A motor pinion turns this wheel, whose layshaft rolls a robot's forearm. Measured from the motor plate, a thrust washer of 16 mm outside diameter lies at 0 to 1 mm, the pinion's teeth at 2 to 14 mm, and the layshaft's 15 mm shoulder at 22 mm. The seat is 12.02 mm in diameter from 2 to 22 mm, with a key 4 mm wide standing 1.5 mm proud. The pinion has 12 teeth of module 1, shift +0.4, at 42 mm. A neighbouring gear, 83.2 mm across, turns 69 mm away and starts at 18 mm. The housing leaves 39.5 mm radius. The load is 22.5 N m at peak, reversing, at up to 830 rpm in grease, for 1,000 robots a year with one wheel each.

The wheel and the neighbouring gear overlap when seen from the end: 36.6 + 41.6 mm of radius on 69 mm of distance. They can only pass on different levels, so the teeth sit at 3 to 13 mm and stay 5 mm clear.

Forty-two millimetres to a 12-tooth pinion gives 72 teeth, shifted by -0.4. They carry 22.5 / 0.036 = 625 N on a 10 mm face.

The rest is a slim hub, 22 mm across, that passes beside the neighbour and ends on the shaft's shoulder. Its length lets the 12 mm bore grip about 58 N m with only 0.02 mm of interference, and the keyway is a second hold. An 18 mm collar runs against the thrust washer with 0.3 mm of play. The blank is turned from 16MnCr5, hobbed and hardened, and its flanks are ground.

The model, in build123d:

```python
"""Layshaft wheel."""

import math
from collections import namedtuple
from build123d import *

def polar(radius, angle, about=(0, 0)):
    return (about[0] + radius * math.cos(math.radians(angle)), about[1] + radius * math.sin(math.radians(angle)))


def ring(circle, count, first=0, about=(0, 0)):
    return [polar(circle / 2, first + 360 * k / count, about) for k in range(count)]


Round = namedtuple("Round", "start outside inside", defaults=[()])
Cone = namedtuple("Cone", "d end")  # a step that slopes from the diameter before it
Teeth = namedtuple("Teeth", "module count shift start end")
Facing = namedtuple("Facing", "side level outline width")
Bore = namedtuple("Bore", "side level spots d depth cored fit over", defaults=[0, False, 0])
Tap = namedtuple("Tap", "side level spots d depth")
Slot = namedtuple("Slot", "side level ends width depth")
Pocket = namedtuple("Pocket", "side level outline depth")
Notch = namedtuple("Notch", "side level angles depth waist reach")  # 60 degrees wide at the waist, with flanks of 45 degrees
Groove = namedtuple("Groove", "side level at d width depth")
Tang = namedtuple("Tang", "d flats start end runout", defaults=[5])


def tip(teeth):
    return teeth.module * (teeth.count + 2 + 2 * teeth.shift)


def key_seat(d, middle, size):
    width, length, depth = KEYS[size]
    return Slot("+X", d / 2, ring(length - width + 0.2, 2, 90, (0, middle)), width, depth)


STOCK = 3
LEAD_IN = 0.5
SHIFT = 0.4
BACKLASH = 0.015
PITCH = {3: 0.5, 4: 0.7, 5: 0.8, 6: 1, 8: 1.25, 10: 1}  # coarse threads, except for the fine M10 x 1
KEYS = {"4x8": (4, 8, 2.5), "4x16": (4, 16, 2.5), "6x20": (6, 20, 3.5)}  # DIN 6885 A: width and height, length, depth in the shaft
WASHER = 1
WHEEL_4_TEETH = Teeth(1, 72, -SHIFT, 3, 13)
WHEEL_4 = Round(WASHER + 0.3, [(18, WHEEL_4_TEETH.start), (tip(WHEEL_4_TEETH), WHEEL_4_TEETH.end), (22, 22)], [(12, 22)])
LAYSHAFT_KEY_SEAT = key_seat(12, 12, "4x16")
TANG_PLAY = 0.02
PLANES = {"X": Plane.YZ, "Y": Plane.XZ, "Z": Plane.XY}
SENSE = {"X": 1, "Y": -1, "Z": 1}


def spot(axis, level, at):
    return PLANES[axis].from_local_coords((*at, level * SENSE[axis]))


def outward(side):
    return spot(side[1], int(side[0] + "1"), (0, 0))


def belt(circles):
    """For each circle of an outline: centre, radius, the angle at which the belt meets it, and how far it wraps."""
    leaves = [math.degrees(math.atan2(b[1] - a[1], b[0] - a[0]) - math.acos((a[2] - b[2]) / math.dist(a[:2], b[:2]))) for a, b in zip(circles, circles[1:] + circles[:1])]
    return [(c[:2], c[2], meets, (goes - meets) % 360 if c[2] > 0 else -((meets - goes) % 360)) for c, meets, goes in zip(circles, leaves[-1:] + leaves, leaves)]


def outline(circles, grow=0):
    arcs = [[polar(r + grow, meets + wrap * k / 2, at) for k in range(3)] for at, r, meets, wrap in belt(circles)]
    return Face(Wire([edge for arc, after in zip(arcs, arcs[1:] + arcs[:1]) for edge in (Edge.make_three_point_arc(*arc), Edge.make_line(arc[2], after[0]))]))


def rounded_path(points):
    """Lines through points (u, v) or (u, v, radius of that corner)."""
    edges, here = [], Vector(points[0][:2])
    for before, corner, after in zip(points, points[1:], [*points[2:], None]):
        at = Vector(corner[:2])
        if len(corner) == 2:
            edges.append(Edge.make_line(here, at))
            here = at
            continue
        back, on = (Vector(before[:2]) - at).normalized(), (Vector(after[:2]) - at).normalized()
        half = math.acos(back.dot(on)) / 2
        leg = corner[2] / math.tan(half)
        edges += [Edge.make_line(here, at + back * leg), Edge.make_three_point_arc(at + back * leg, at + (back + on).normalized() * corner[2] * (1 / math.sin(half) - 1), at + on * leg)]
        here = at + on * leg
    return edges


def swept(axis, circles, profile):
    """A drafted body: a profile of (offset, level, corner radius) led round an outline."""
    profile = [(p[0], p[1] * SENSE[axis], *p[2:]) for p in profile]
    edges, rim = rounded_path(profile), belt(circles)
    path = [e for k, e in enumerate(edges) if 0 < k < len(edges) - 1 or abs((e @ 0).Y - (e @ 1).Y) > 1e-6]
    faces = [outline(circles, p.X).translate((0, 0, p.Y)) for p in (path[0] @ 0, path[-1] @ 1)]
    for (at, r, meets, wrap), (next_at, next_r, leaves, _) in zip(rim, rim[1:] + rim[:1]):
        first, last = (Plane(polar(r, a, at), polar(1, a), polar(1, a - 90)) for a in (meets, leaves))
        faces += [Face.revolve(first * edge, abs(wrap), Axis((*at, 0), (0, 0, wrap))) for edge in path]
        faces += [Face.extrude(last * edge, Vector(polar(next_r, leaves, next_at)) - last.origin) for edge in path]
    return PLANES[axis] * Solid(Shell(faces))


def revolved(axis, section, at=(0, 0)):
    """A closed section of (radius, level, corner radius) turned about an axis."""
    section = [(p[0], p[1] * SENSE[axis], *p[2:]) for p in section]
    return PLANES[axis] * (Pos(*at) * Solid.revolve(Plane.XZ * Face(Wire(rounded_path([*section, section[0]]))), 360, Axis.Z))


def boss(axis, at, *profile):
    return revolved(axis, [(0, profile[0][1]), *profile, (0, profile[-1][1])], at)


def barrel(axis, at, d, start, end):
    return boss(axis, at, (d / 2, start), (d / 2, end))


def prism(axis, circles, start, end, grow=0):
    return swept(axis, circles, [(grow, start), (grow, end)])


def pilot_depth(cut):
    """How deep the drill goes before a tap or reamer."""
    return cut.depth + (2 * PITCH[cut.d] if isinstance(cut, Tap) else 1 if cut.ream else 0)


def pilot_size(cut):
    return round(cut.d - (PITCH[cut.d] if isinstance(cut, Tap) else 0.2 if cut.ream else 0), 1)


def notch_corners(cut, angle, inset):
    apex = polar(2 * inset, angle)
    return [polar(cut.reach - 2 * inset, angle - 30, apex), apex, polar(cut.reach - 2 * inset, angle + 30, apex)]


def machine(cuts):
    """Takes machined faces, seats and holes from the part that is being built."""
    for cut in cuts:
        if isinstance(cut, Tang):
            with Locations(*[(0, s * (cut.flats + cut.d - TANG_PLAY) / 2, cut.start) for s in (1, -1)]):
                Box(cut.d, cut.d, 2 * abs(cut.end - cut.start), mode=Mode.SUBTRACT)
            if cut.runout:
                add([barrel("X", (s * ((cut.flats - TANG_PLAY) / 2 + cut.runout), cut.end), 2 * cut.runout, -cut.d, cut.d) for s in (1, -1)], mode=Mode.SUBTRACT)
            continue
        axis, up = cut.side[1], int(cut.side[0] + "1")
        if isinstance(cut, Facing):
            band = outline(cut.outline, 2)
            if 0 < cut.width < min(r for _, _, r in cut.outline):
                band = Face(band.outer_wire(), [outline(cut.outline, -cut.width).outer_wire()])
            extrude(PLANES[axis].offset(cut.level * SENSE[axis]) * band, STOCK + 1, outward(cut.side), mode=Mode.SUBTRACT)
            continue
        if isinstance(cut, Slot):
            add(prism(axis, [(*at, cut.width / 2) for at in cut.ends], cut.level + up, cut.level - up * cut.depth), mode=Mode.SUBTRACT)
            continue
        if isinstance(cut, Pocket):
            add(prism(axis, cut.outline, cut.level + up, cut.level - up * cut.depth), mode=Mode.SUBTRACT)
            continue
        if isinstance(cut, Notch):
            add([Solid.make_loft([Wire.make_polygon([(*at, z) for at in notch_corners(cut, angle, cut.waist - z)]) for z in (cut.level - cut.depth, cut.level + 0.5)], True) for angle in cut.angles], mode=Mode.SUBTRACT)
            continue
        r = cut.d / 2
        if isinstance(cut, Groove):
            add(revolved(axis, [(r + u * cut.width / 2, cut.level + up * v) for u, v in ((-1, 1), (1, 1), (1, -cut.depth), (-1, -cut.depth))], cut.at), mode=Mode.SUBTRACT)
            continue
        if isinstance(cut, Bore):
            mouth = [(r + LEAD_IN, cut.over + 0.5), (r + LEAD_IN, 0), (r, -LEAD_IN)] if cut.fit else [(r, cut.over + 0.5)]
            section = [(0, cut.over + 0.5), *mouth, (r, -cut.depth), (0, -cut.depth)]
        else:
            core, deep = pilot_size(cut) / 2, pilot_depth(cut)
            section = [(0, 0.5), (r, 0.5), (r, -cut.depth), *([(core, -cut.depth), (core, -deep)] if core < r else []), (0, -deep - 0.6 * core)]
        add([revolved(axis, [(u, cut.level + up * v) for u, v in section], at) for at in cut.spots], mode=Mode.SUBTRACT)


def keyway_top(seat):
    return seat.level - seat.depth + seat.width + 0.3


def contour(start, steps):
    begins = [start, *(s[1] for s in steps)]
    return list(dict.fromkeys((step[0], z) for step, begin in zip(steps, begins) for z in (begin, step[1])[isinstance(step, Cone):]))


def broken(outside, inside):
    """The two contours (diameter, z) of a turned piece, with a lead-in on every square outside corner."""
    loop, sides = [*outside, *inside[::-1]], ([], [])
    for k, (d, z) in enumerate(loop):
        back, on = (Vector((p[0] - d) / 2, p[1] - z) for p in (loop[k - 1], loop[(k + 1) % len(loop)]))
        size = min(LEAD_IN, 0.4 * back.length, 0.4 * on.length)
        square = d > 0 and on.normalized().cross(back.normalized()).Z > 0.999
        sides[k >= len(outside)].extend([(round(d + 2 * v.X * size / v.length, 3), round(z + v.Y * size / v.length, 3)) for v in (back, on)] if square else [(d, z)])
    return sides[0], sides[1][::-1]


def contours(sizes):
    return contour(sizes.start, sizes.outside), contour(sizes.start, sizes.inside or [(0, sizes.outside[-1][1])])


def tooth_gap(module, count, shift=0):
    """The room between two involute teeth of 20 degrees, lying on +x."""
    pitch, pressure = module * count / 2, math.radians(20)
    base, root, top = pitch * math.cos(pressure), pitch + module * (shift - 1.25), pitch + module * (shift + 1.04)
    involute = lambda a: math.tan(a) - a
    half = lambda r: math.degrees((math.pi / 2 - 2 * shift * math.tan(pressure) + BACKLASH / module) / count - involute(pressure) + involute(math.acos(min(base / r, 1))))
    low = max(base, root)
    flanks = [[polar(r, s * half(r)) for r in (low + (top - low) * (k / 4) ** 1.5 for k in range(5))] for s in (-1, 1)]
    feet = [polar(root, s * half(low)) for s in (-1, 1)]
    curves = [Edge.make_spline([Vector(p) for p in f]) if count < 30 else Edge.make_three_point_arc(f[0], f[2], f[4]) for f in flanks]
    radial = [Edge.make_line(foot, f[0]) for foot, f in zip(feet, flanks) if root < base]
    return Wire([*curves, *radial, Edge.make_line(*feet), Edge.make_three_point_arc(flanks[0][-1], (top + 0.3 * module, 0), flanks[1][-1])])


def turned(outside, inside, cuts=(), teeth=None):
    """A turned piece along z, with its holes and its teeth; a tooth lies on +x."""
    outside, inside = broken(outside, inside)
    with BuildPart() as piece:
        with BuildSketch(Plane.XZ):
            Polygon(*[(d / 2, z) for d, z in outside + inside[::-1]], align=None)
        revolve(axis=Axis.Z)
        machine(cuts)
        if teeth:
            gap = Solid.extrude(Face(tooth_gap(*teeth[:3])).translate((0, 0, teeth.start - 0.5)), (0, 0, teeth.end - teeth.start + 1))
            with PolarLocations(0, teeth.count, 180 / teeth.count):
                add(gap, mode=Mode.SUBTRACT)
    return piece.part


gear = turned(*contours(WHEEL_4), teeth=WHEEL_4_TEETH)
seat = LAYSHAFT_KEY_SEAT

box = gear.bounding_box()
with BuildPart() as piece:
    add(gear)
    with Locations((keyway_top(seat) / 2, 0, box.center().Z)):
        Box(keyway_top(seat), seat.width, box.size.Z + 2, mode=Mode.SUBTRACT)

result = piece.part
```
